Through this neck the user fills a chiller's tank and cleans it with a 45 mm brush. It stands on the tank's stainless lid, 43.6 mm below its upper rim, around a 50 mm hole, and rises through a 62 mm hole in the housing, whose upper face is 18 mm below the rim. A cap with M56 × 2 thread seals on the rim with a flat gasket, its skirt reaching 12.3 mm down, and a 4 mm collar of the same thread rests on the housing; the liquid may be at -20 °C in a room at 27 °C, and 1,500 are needed a year.

The lid's 50 mm hole sets the bore, which passes the brush with 5 mm to spare and leaves no step to trap dirt. Outside, the M56 thread leaves 3 mm of play all round in the housing.

The neck is turned from 304 stainless so that it can be welded to the lid. It also conducts poorly: the housing's warmth enters through the collar, 25.6 mm above the lid, and with 500 mm² of section and 47 K over that length, 15 × 0.0005 × 47 / 0.0256 gives about 14 W at most. Brass would let in several times that.

One thread, 20 mm long, serves both cap and collar. The collar's lower face is 18 mm below the rim, so it always sits on full thread. Below follows a 4 mm relief for the threading tool, 53.4 mm across, where the wall is still 1.7 mm. A 1.3 mm chamfer at the top starts the cap and leaves a flat rim for the gasket.

The model, in OpenSCAD:

```openscad
// Neck. M56 x 2, with its sealing rim at z = 0.

$fn = 96;

SHEET = 1.21;
DECK = 344;
NECK_D = 56;
NECK_BORE = 50;
NECK_TOP = 526;
NECK_THREAD = 20;
TANK_H = 118;
FOAM = 18;
TANK_Z = DECK + FOAM;
LID_Z = TANK_Z + SHEET + TANK_H;
NECK_L = NECK_TOP - LID_Z - SHEET;
NECK_CHAMFER = 1.3;
NECK_RELIEF = 4;

// A solid of revolution from [diameter, z] corners.
module turned(profile) {
    rotate_extrude()
        polygon([for (p = profile) [p[0] / 2, p[1]]]);
}

root = NECK_D - 2 * NECK_CHAMFER;
relief = -NECK_THREAD - NECK_RELIEF;

turned([
    [NECK_BORE, 0],
    [root, 0],
    [NECK_D, -NECK_CHAMFER],
    [NECK_D, -NECK_THREAD],
    [root, -NECK_THREAD],
    [root, relief],
    [NECK_D, relief],
    [NECK_D, -NECK_L],
    [NECK_BORE, -NECK_L]
]);
```
